A tracked carrier's drive shaft leaves its bearing housing through a rubber lip seal, out in the mud. I want a replaceable running surface for that seal, 200 a year.

Measure from the outer face of the outboard bearing. The shaft is 24.98 mm in diameter here. The seal is 35 x 52 x 7 and sits from 5.5 to 12.5 mm. The sprocket's hub begins at 21 mm. Your piece also passes the clamping force from the hub to the bearing's inner ring, up to 25 kN from the bolt in the shaft's end. That ring's face ends at 33.6 mm diameter, and nothing that turns may touch the bearing's own seal outside it.

The shaft turns at up to 120 rpm in both directions. Water, grit and fertiliser reach the outer end.

Rust pits would cut the seal's lip, and plating would wear through under grit, so the sleeve is turned from 304 stainless. Turning leaves a fine spiral, which would pump grease out or water in under the lip, depending on the direction. The outside is therefore plunge-ground afterwards, with no feed along the axis, to Ra 0.2 to 0.8 µm. At 120 rpm the surface moves at only 0.22 m/s, so I leave it unhardened and treat it as a wear part.

It is a plain ring: 25 mm bore to slide over the shaft, 35 mm outside for the seal, 21 mm long to fill the space between bearing and hub. All four edges have 0.8 mm chamfers. Outside, they bring the end face down to 33.4 mm, so it presses on the bearing's inner ring and stays off the bearing's seal. They also lead the sleeve into the lip without cutting it.

The end face runs from 26.6 to 33.4 mm diameter, 320 mm². At 25 kN that is 78 MPa, which 304 carries without yielding.

The model, in build123d:

```python
"""Seal sleeve."""

from build123d import *

DRIVE_BEARING = (25, 52, 15, 33.6, 43.4)  # 6205: bore, outside, width, the rings' facing diameters
DRIVE_BEARING_XS = (228, 266)
SEAL_D = 35
HUB_X = 302
SLEEVE_X = DRIVE_BEARING_XS[1] + DRIVE_BEARING[2]
SLEEVE_EDGE = 0.8
UP = (Align.CENTER, Align.CENTER, Align.MIN)
SLEEVE_L = HUB_X - SLEEVE_X
bore = DRIVE_BEARING[0]
outside = SEAL_D
length = SLEEVE_L
edge = SLEEVE_EDGE

with BuildPart(mode=Mode.PRIVATE) as body:
    Cylinder(outside / 2, length, align=UP)
    Cylinder(bore / 2, length, align=UP, mode=Mode.SUBTRACT)
    if edge:
        chamfer(body.edges().filter_by(GeomType.CIRCLE), edge)

result = body.part
```
